Lower body of a toy car; carries everything. Datum: ground, car's middle; y rearward, z up, mm.
- Upper body meets it at z 37. Its 4.6 mm screw bosses end at z 52, at (±11, -30.5) and (±10, 63); the bumper's at z 35.5, (±24, -75.8).
- Gearboxes, x ±17.5 to ±31.4; 7 mm axle bearings at y ±53.7, z 37, to x ±39.5.
- Drive motors end at x ∓10.5 (y ±14.5), z 24.9.
- Waist gearbox rests at z 53.5 on (0, 62) and (±12.8, 0). Its motor hangs down and ends at (-7.9, 44, 16).
- Main board underside z 37.4; screws (0, 28.5), (±12, -52.8).
- Speaker, 20 mm, top (0, -59.9, 52.5). Switch seat (9.5, 45, 18.5). Light board, foot (0, -75.5, 33).
- Cell 38 x 25 x 6 and plug, taken out to charge; 1.5 mm door, M3 screw at (0, -31).
- Room: wheel hubs at x ±39.8; 8 mm carpet edges below.
- Loads: 54 N on the nose; 18 N down, 120 mm from (0, 16).
- 100,000 a year.

All but the battery bay's contents and door should drop in from above, so the tub is an open tray with posts, moulded in ABS, which is tough and holds tapping screws.

- The underside lies at z 12, 4 mm over the carpet edge. Walls are 1.2 mm.
- Half collars at z 37 take the axle bearings; the upper body closes them.
- Screws to the upper body enter from below through deep wells. Each well's post rises past the boss face by 1 mm, so the boss nests in it and cannot slide.
- The waist posts are slim, 5 mm at the top and 40 tall. They are cored from below against sink marks, and ribs tie the front two towards the gearboxes.
- A stop stands behind each drive motor, with a fin running on to the far gearbox so that a blow cannot bend it.
- The battery bay is 49 x 26.5 mm, with a fence between cell and plug. The door's screw gets a brass insert, since it is undone at every charge.

CAD program (CadQuery, mm):

```python
"""Tub."""

import math
import cadquery as cq

WALL = 1.5
THIN_WALL = 1.2
DRAFT, SHUT_OFF = 0.6, 4.5  # degrees: on ribs, bosses and core pins; where the halves of a mould shut on each other
SCREW_D, PILOT_D, CLEAR_D, WELL_D, BOSS_D = 2.2, 1.8, 2.4, 4.8, 4.6  # tapping screws ST2.2
NEST = 1  # how deep a boss sits in the post that it is screwed to
CORE_D = 2.2  # pin that hollows a tall post
MODULE = 0.6
MESH_PLAY = 0.1
PINION, FIRST, SECOND, THIRD = 10, (30, 12), (36, 12), (30, 15)  # teeth; a compound gear has (wheel, pinion)
LARGE_IDLER, SMALL_IDLER, AXLE_GEAR, WAIST_GEAR = 36, 27, 40, 48
FACE = 3.2
TIER = 3.4
GEAR_FLOOR = 2.4  # first plane of gears, from the gearbox's back


def apart(a, b):
    """Centre distance of two gears."""
    return MODULE * (a + b) / 2 + MESH_PLAY


def polar(centre, reach, angle):
    return centre[0] + reach * math.cos(math.radians(angle)), centre[1] + reach * math.sin(math.radians(angle))


def both(*places):
    """Each place on the right and on the left."""
    return [(side * x, *rest) for x, *rest in places for side in (-1, 1)]


def tier(k):
    return GEAR_FLOOR + k * TIER


MOTOR_L = 25
MOTOR_TABS = 3
MOTOR_BACK = 1.5
CASE_X = 17.5
CASE_SHEET = 1
CASE_DEPTH = tier(2) + FACE + 0.5
CASE_TOP = CASE_DEPTH + CASE_SHEET
LARGE_U = apart(SECOND[1], LARGE_IDLER)
SMALL_U = LARGE_U + apart(LARGE_IDLER, SMALL_IDLER)
AXLE_Y = SMALL_U + apart(SMALL_IDLER, AXLE_GEAR)  # half the wheelbase
DRIVE_MOTOR = LARGE_U, -apart(PINION, FIRST[0])
BEARING_D = 7  # the gearbox's axle bearing, which the body's collar holds
WHEEL_R = 37
AXLE_Z = WHEEL_R
DECK = [(-85, 30), (-78, 34), (-70, 35.5), (-57, 35.5), (-44, 35.8), (-31, 37.5), (-16, 38.7), (0, 38.7), (16, 38.7), (31, 37.5),
        (44, 35.8), (56, 35.5), (66, 35), (75, 33)]  # y, half the width
LOWER_ENDS = [(AXLE_Z, -82.5, 72.5), (31, -81.8, 72.1), (12, -72, 68)]  # height, nose, tail
NOSE_Y, NOSE_BOW, TAIL_BOW, ENDS_HALF = LOWER_ENDS[0][1], 6, 3, 45
FLOOR_Z, KEEL_Z, KEEL_FULLNESS = LOWER_ENDS[-1][0], 6, 4
COLLAR_D, COLLAR_ROOT, COLLAR_X = 12, 34.3, 39.5
SIDE_RIBS = [-21, -13, -5, 3]
SHELL_SCREWS, SHELL_SEAT_Z = both((11, -30.5), (10, 63)), 50.5
BUMPER_SCREWS, BUMPER_SEAT_Z = both((24, -75.8)), 34
LIGHT_Y = -75
LIGHT_Z = 39
LIGHT_BOARD = (39.6, 12, 1)
LIGHT_RIB_X = 9
SPEAKER_Y = -59.9
SPEAKER_Z = 52.5
SPEAKER_D = 20
SPEAKER_OPEN = 16.8
SPEAKER_RIM = 1
CELL = (38, 25, 6)
BAY_HALF, BAY_FRONT, BAY_BACK, BAY_ROOF = 24.5, -64, -37.5, 20.5
DOOR_LAP, DOOR_EAR, DOOR_SCREW, DOOR_TAB_X, DOOR_TAB_W = 1.5, 3.6, (0, -31), 12, 7
CAPTIVE_D = 3
CAPTIVE_L = 10
BRASS_D, BRASS_L, BRASS_BOSS_D = 4, 4, 8  # its threaded insert, set from inside against a shoulder
BAY_SOCKET, BAY_SLOT = (19.9, -47.3), (8, 17, -44, -38)  # either end of the battery lead passes the slot
SWITCH_AT = (9.5, 45)
SWITCH_Z = 18.5
SWITCH_EARS = 9.5
SWITCH_LEVER = 3.8
SWITCH_TRAVEL = 2.3
BOARD_Z = 37.4
BOARD_NOTCH_R = 4.8
POST_NOTCH_R = 3.3
BOARD_SCREWS = [(0, 28.5), *both((12, -52.8))]
WAIST_Y, WAIST_Z = 16, 44
NEAR_PIN = 0, apart(THIRD[1], WAIST_GEAR) - MESH_PLAY  # x and y from the waist's axis; this mesh has its play from the waist's bearings
WAIST_MOTOR = polar(NEAR_PIN, apart(PINION, FIRST[0]), 131)  # the waist gearbox's motor, also from the waist's axis
TRAY_H = 11.5
TRAY_EARS = [(0, 46), *both((12.8, -16))]
EAR_T = 2
TRAY_POST_D, TRAY_POST_CORE = 5, 2.6


def post(places, d, root, tip):
    """Round bosses or core pins along z, d across at their tips and wider toward their roots."""
    height = abs(tip - root)
    pin = cq.Solid.makeCone(d / 2 + height * math.tan(math.radians(DRAFT)), d / 2, height, cq.Vector(0, 0, root), cq.Vector(0, 0, tip - root))
    return cq.Workplane("XY").pushPoints(places).eachpoint(lambda loc: pin.moved(loc), True, True)


def hole(places, d, a, b):
    """Parallel holes along z."""
    return cq.Workplane("XY", origin=(0, 0, a)).pushPoints(places).circle(d / 2).extrude(b - a)


def pilot(places, mouth, end):
    """Tapered blind holes along z, in which tapping screws form their thread; they have their size one diameter in."""
    return post(places, PILOT_D - 2 * (abs(end - mouth) - SCREW_D) * math.tan(math.radians(DRAFT)), mouth, end)


def block(x0, x1, y0, y1, root, tip, draft=DRAFT):
    """A rib or pocket with these sizes at its root."""
    prism = cq.Workplane("XY", origin=((x0 + x1) / 2, (y0 + y1) / 2, 0)).rect(x1 - x0, y1 - y0).extrude(abs(tip - root), taper=draft)
    return (prism if tip > root else prism.mirror("XY")).translate((0, 0, root))


def twins(shape):
    return shape.mirror("YZ", union=True)


def skin(rings):
    """A solid through rings of matching edges."""
    faces = [cq.Face.makeFromWires(cq.Wire.assembleEdges(ring)) for ring in (rings[0], rings[-1])]
    for a, b in zip(rings, rings[1:]):
        for p, q in zip(a, b):
            if p.geomType() == "LINE":
                corners = [p.startPoint(), p.endPoint(), q.endPoint(), q.startPoint()]
                faces.append(cq.Face.makeFromWires(cq.Wire.makePolygon(corners, close=True)))
            else:
                faces.append(cq.Face.makeRuledSurface(p, q))
    return cq.Solid.makeSolid(cq.Shell.makeShell(faces))


def facets(rows):
    """A faceted solid through rounded rectangles (level, x0, x1, y0, y1, corner)."""
    rings = []
    for z, x0, x1, y0, y1, r in sorted(rows):
        centres = [(x1 - r, y0 + r), (x1 - r, y1 - r), (x0 + r, y1 - r), (x0 + r, y0 + r)]
        arcs = [cq.Edge.makeCircle(r, cq.Vector(x, y, z), cq.Vector(0, 0, 1), 90 * k - 90, 90 * k) for k, (x, y) in enumerate(centres)]
        rings.append([e for k in range(4) for e in (cq.Edge.makeLine(arcs[k - 1].endPoint(), arcs[k].startPoint()), arcs[k])])
    return cq.Workplane(obj=skin(rings))


def arch(y, half, mid, end, fullness, lean):
    """Half an outline, from (half, mid) over (0, end) to (-half, mid): an ellipse at fullness 2, nearly square at 6."""
    rise, steps = end - mid, 14
    turns = [(math.cos(k * math.pi / 400), round(math.sin(k * math.pi / 400), 9) ** (2 / fullness)) for k in range(401)]
    fine = [cq.Vector((half - lean * abs(rise) * s) * math.copysign(abs(c) ** (2 / fullness), c), y, mid + rise * s) for c, s in turns]
    run = [0.0]
    for a, b in zip(fine, fine[1:]):
        run.append(run[-1] + (b - a).Length)
    points = [fine[0]]
    for k in range(1, steps):
        s = run[-1] * k / steps
        i = max(j for j in range(400) if run[j] <= s)
        points.append(fine[i] + (fine[i + 1] - fine[i]) * ((s - run[i]) / (run[i + 1] - run[i])))
    points.append(fine[-1])
    ways = [cq.Vector(-lean, 0, way).normalized() * (run[-1] / steps) for way in (math.copysign(1, rise), -math.copysign(1, rise))]
    return cq.Edge.makeSpline(points, tangents=ways, parameters=[float(k) for k in range(steps + 1)], scale=False)


def end_walls(depth):
    """What lies between the bowed nose and tail of the chassis, depth inside them."""
    rings = []
    for k, (z, nose, tail) in enumerate(LOWER_ENDS):
        a, b = LOWER_ENDS[max(k - 1, 0)], LOWER_ENDS[min(k + 1, len(LOWER_ENDS) - 1)]
        slopes = [abs((b[i] - a[i]) / (b[0] - a[0])) for i in (1, 2)]
        drop = 0.3 if k == 0 else 1 if k == len(LOWER_ENDS) - 1 else math.sin(math.atan(min(slopes)))
        z += drop * depth
        nose += depth * (math.hypot(1, slopes[0]) - drop * slopes[0])
        tail -= depth * (math.hypot(1, slopes[1]) - drop * slopes[1])
        front = cq.Edge.makeThreePointArc(cq.Vector(-ENDS_HALF, nose + NOSE_BOW, z), cq.Vector(0, nose, z), cq.Vector(ENDS_HALF, nose + NOSE_BOW, z))
        back = cq.Edge.makeThreePointArc(cq.Vector(ENDS_HALF, tail - TAIL_BOW, z), cq.Vector(0, tail, z), cq.Vector(-ENDS_HALF, tail - TAIL_BOW, z))
        rings.append([front, cq.Edge.makeLine(front.endPoint(), back.startPoint()), back, cq.Edge.makeLine(back.endPoint(), front.startPoint())])
    return skin(rings)


def hull(depth=0):
    """The chassis below the axles, depth inside its skin."""
    sections = []
    for k, (y, half) in enumerate(DECK):
        a, b = DECK[max(k - 1, 0)], DECK[min(k + 1, len(DECK) - 1)]
        across = depth * math.hypot(1, (b[1] - a[1]) / (b[0] - a[0]))
        edge = arch(y, half - across, AXLE_Z + 2, KEEL_Z + depth, KEEL_FULLNESS, lean=0.03)
        sections.append(cq.Wire.assembleEdges([edge, cq.Edge.makeLine(edge.endPoint(), edge.startPoint())]))
    return cq.Workplane(obj=cq.Solid.makeLoft(sections)).intersect(end_walls(depth))


def collars(limit):
    """The four half collars that hold the gearboxes' bearings, and beside each two ribs that keep the gearbox in."""
    half = (
        cq.Workplane("YZ", origin=(COLLAR_ROOT, 0, AXLE_Z))
        .circle(COLLAR_D / 2)
        .extrude(COLLAR_X + 1 - COLLAR_ROOT)
        .intersect(block(0, COLLAR_X, -10, 10, AXLE_Z, AXLE_Z - 10, 1))
    )
    right = half.translate((0, -AXLE_Y, 0)).union(half.translate((0, AXLE_Y, 0)))
    for axle in (-AXLE_Y, AXLE_Y):
        for y in (axle - COLLAR_D / 2 + 1.4, axle + COLLAR_D / 2 - 1.4):
            right = right.union(block(CASE_X + CASE_TOP - 0.05, COLLAR_X, y - 1, y + 1, AXLE_Z - 28, AXLE_Z).intersect(limit))
    return twins(right)


def collar_bores():
    start = CASE_X + CASE_TOP - 1
    return twins(
        cq.Workplane("YZ", origin=(start, 0, AXLE_Z))
        .pushPoints([(-AXLE_Y, 0), (AXLE_Y, 0)])
        .circle((BEARING_D + 0.05) / 2)
        .extrude(COLLAR_X + 1 - start)
    )


def door_outline(level, play=0):
    half, ear, r = BAY_HALF + DOOR_LAP + play, DOOR_EAR + play, 1.5
    front, back, screw_y = BAY_FRONT - play, BAY_BACK + DOOR_LAP + play, DOOR_SCREW[1]
    return (
        cq.Workplane("XY", origin=(0, 0, level))
        .moveTo(r - half, front)
        .lineTo(half - r, front)
        .tangentArcPoint((half, front + r), relative=False)
        .lineTo(half, back - r)
        .tangentArcPoint((half - r, back), relative=False)
        .lineTo(ear, back)
        .lineTo(ear, screw_y)
        .threePointArc((0, screw_y + ear), (-ear, screw_y))
        .lineTo(-ear, back)
        .lineTo(r - half, back)
        .tangentArcPoint((-half, back - r), relative=False)
        .lineTo(-half, front + r)
        .tangentArcPoint((r - half, front), relative=False)
        .close()
    )


def tab_windows():
    """The windows in the bay's front wall through which the door's tabs hook."""
    half = DOOR_TAB_W / 2 + 1.1
    return twins(block(DOOR_TAB_X - half, DOOR_TAB_X + half, BAY_FRONT - 3.7, BAY_FRONT + 1, BAY_ROOF + 2, FLOOR_Z + WALL, SHUT_OFF))


floor, door_top = FLOOR_Z + THIN_WALL, FLOOR_Z + WALL
motor = cq.Vector(CASE_X - MOTOR_BACK - MOTOR_L - MOTOR_TABS / 2, LARGE_U, AXLE_Z + DRIVE_MOTOR[1])  # the end of the left motor
switch_screws = [(SWITCH_AT[0], SWITCH_AT[1] + way * SWITCH_EARS) for way in (-1, 1)]
waist_posts, ear_z, brass_top = [(x, WAIST_Y + y) for x, y in TRAY_EARS], WAIST_Z + TRAY_H - EAR_T, FLOOR_Z + CAPTIVE_L
(front_x, front_y), (rear_x, rear_y), (waist_x, waist_y) = SHELL_SCREWS[1], SHELL_SCREWS[3], waist_posts[-1]
mid_wall = hull(WALL / 2)

inside = (
    door_outline(FLOOR_Z, THIN_WALL + 0.2)
    .extrude(door_top + THIN_WALL - FLOOR_Z, taper=DRAFT)
    .union(block(-BAY_HALF - THIN_WALL - 0.1, BAY_HALF + THIN_WALL + 0.1, BAY_FRONT - THIN_WALL, BAY_BACK + THIN_WALL + 0.1, FLOOR_Z, BAY_ROOF + THIN_WALL))
    .union(post(BUMPER_SCREWS, WELL_D + 2.6, FLOOR_Z, BUMPER_SEAT_Z + WALL + NEST))
    .union(twins(block(LIGHT_RIB_X - 0.8, LIGHT_RIB_X + 0.8, NOSE_Y, LIGHT_Y + 2.5, FLOOR_Z, AXLE_Z - 2)))
    .intersect(mid_wall)
)

tub = hull()
for y in SIDE_RIBS:
    tub = tub.union(twins(facets([(AXLE_Z, 37.7, 39.6, y - 2.5, y + 2.5, 0.9), (AXLE_Z - 12, 36.2, 37.4, y - 1.5, y + 1.5, 0.5)])))
tub = tub.cut(hull(THIN_WALL)).union(inside).union(collars(mid_wall))

# Posts for the shell, the waist gearbox, the board, the speaker, the door and the switch
tub = tub.union(post(SHELL_SCREWS, WELL_D + 2.3, floor - 0.3, SHELL_SEAT_Z + WALL + NEST))
tub = tub.union(post(waist_posts, TRAY_POST_D, floor - 0.3, ear_z))
for x, y in BOARD_SCREWS:
    tub = tub.union(post([(x, y)], BOSS_D, BAY_ROOF + 0.5 if y < BAY_BACK else floor - 0.3, BOARD_Z))
tub = (
    tub.union(twins(block(SPEAKER_OPEN / 2 + 0.2, SPEAKER_D / 2 + 1.6, SPEAKER_Y - 3, SPEAKER_Y + 3, BAY_ROOF + 0.5, SPEAKER_Z - 0.1)))
    .cut(hole([(0, SPEAKER_Y)], SPEAKER_D + 0.2, SPEAKER_Z - SPEAKER_RIM, SPEAKER_Z))
    .union(post([DOOR_SCREW], BRASS_BOSS_D, floor, brass_top))
    .union(post(switch_screws, BOSS_D, floor - 0.3, SWITCH_Z))
)

# Stops behind the motors; fins on the posts, which back the gearboxes at both ends and in the middle, and the board under its sockets
tub = tub.union(post([(WAIST_MOTOR[0], WAIST_Y + WAIST_MOTOR[1])], 3.6, floor - 0.3, WAIST_Z - MOTOR_BACK - MOTOR_L - MOTOR_TABS / 2 - 0.1))
stop = block(motor.x - 1.5, motor.x - 0.05, motor.y - 3, motor.y + 3, floor - 0.3, motor.z + 3)
brace = block(-CASE_X, motor.x - 1, motor.y - WALL / 2, motor.y + WALL / 2, floor - 0.3, motor.z + 3)  # braces the stop against the far gearbox
for shape in (stop, brace):
    tub = tub.union(shape).union(shape.rotate((0, 0, 0), (0, 0, 1), 180))
for x0, x1, y, root, top in (
    (SPEAKER_D / 2, CASE_X, SPEAKER_Y, BAY_ROOF + 0.5, AXLE_Z - 5),
    (waist_x, CASE_X, waist_y, floor - 0.3, AXLE_Z - 8),
    (rear_x, CASE_X, rear_y, floor - 0.3, AXLE_Z - 5),
    (waist_x - POST_NOTCH_R - 1.5, waist_x, waist_y, floor - 0.3, BOARD_Z),
    (front_x - BOARD_NOTCH_R - 1.3, front_x, front_y, floor - 0.3, BOARD_Z),
):
    tub = tub.union(twins(block(x0, x1, y - 0.75, y + 0.75, root, top)))
tub = tub.union(twins(block(LIGHT_RIB_X - 0.55, LIGHT_RIB_X + 0.55, NOSE_Y + WALL + 1.9, LIGHT_Y + 2.25, AXLE_Z - 2.5, LIGHT_Z)))
tub = tub.cut(collar_bores())
tub = tub.cut(
    cq.Workplane("XY", origin=(5 - LIGHT_BOARD[0] / 2, LIGHT_Y - LIGHT_BOARD[2] - 0.05, LIGHT_Z - LIGHT_BOARD[1] / 2))
    .box(LIGHT_BOARD[0] - 10, LIGHT_BOARD[2] + 0.1, 10, centered=False)
)

# The battery bay
bay = block(-BAY_HALF, BAY_HALF, BAY_FRONT, BAY_BACK, FLOOR_Z, BAY_ROOF)
fence = block(CELL[0] + 0.7 - BAY_HALF, CELL[0] + 1.9 - BAY_HALF, BAY_SOCKET[1] - 7, BAY_SOCKET[1], BAY_ROOF + 0.1, BAY_ROOF - 4.5)  # parts the cell from its socket
tub = (
    tub.cut(bay.cut(fence))
    .cut(door_outline(FLOOR_Z - 1, 0.2).extrude(WALL + 1))
    .cut(tab_windows())
    .cut(block(*BAY_SLOT, BAY_ROOF + 2, BAY_ROOF - 0.1))
)

# The wells for screws, whose heads bear at level seat; and the nests for the bosses beyond
for places, seat in ((SHELL_SCREWS, SHELL_SEAT_Z), (BUMPER_SCREWS, BUMPER_SEAT_Z)):
    tub = (
        tub.cut(post(places, WELL_D, FLOOR_Z - 1, seat))
        .cut(hole(places, CLEAR_D, seat - 1, seat + WALL + 0.5))
        .cut(hole(places, BOSS_D + 0.2, seat + WALL, seat + WALL + NEST + 0.5))
    )
for places, top, depth, core in ((BOARD_SCREWS, BOARD_Z, 6, CORE_D), (waist_posts, ear_z, 9.7, TRAY_POST_CORE)):
    tub = tub.cut(pilot(places, top, top - depth)).cut(post(places, core, FLOOR_Z - 1, top - depth - WALL))
tub = (
    tub.cut(hole([DOOR_SCREW], BRASS_D, brass_top - BRASS_L, brass_top))
    .cut(post([DOOR_SCREW], CAPTIVE_D + 0.3, door_top, brass_top))
    .cut(pilot(switch_screws, SWITCH_Z, SWITCH_Z - 5.2))
    .cut(
        cq.Workplane("XY", origin=(*SWITCH_AT, FLOOR_Z - 1))
        .rect(SWITCH_LEVER + 1, SWITCH_LEVER + SWITCH_TRAVEL + 1)
        .extrude(WALL + 2)
        .edges("|Z")
        .fillet(0.5)
    )
)

result = tub
```
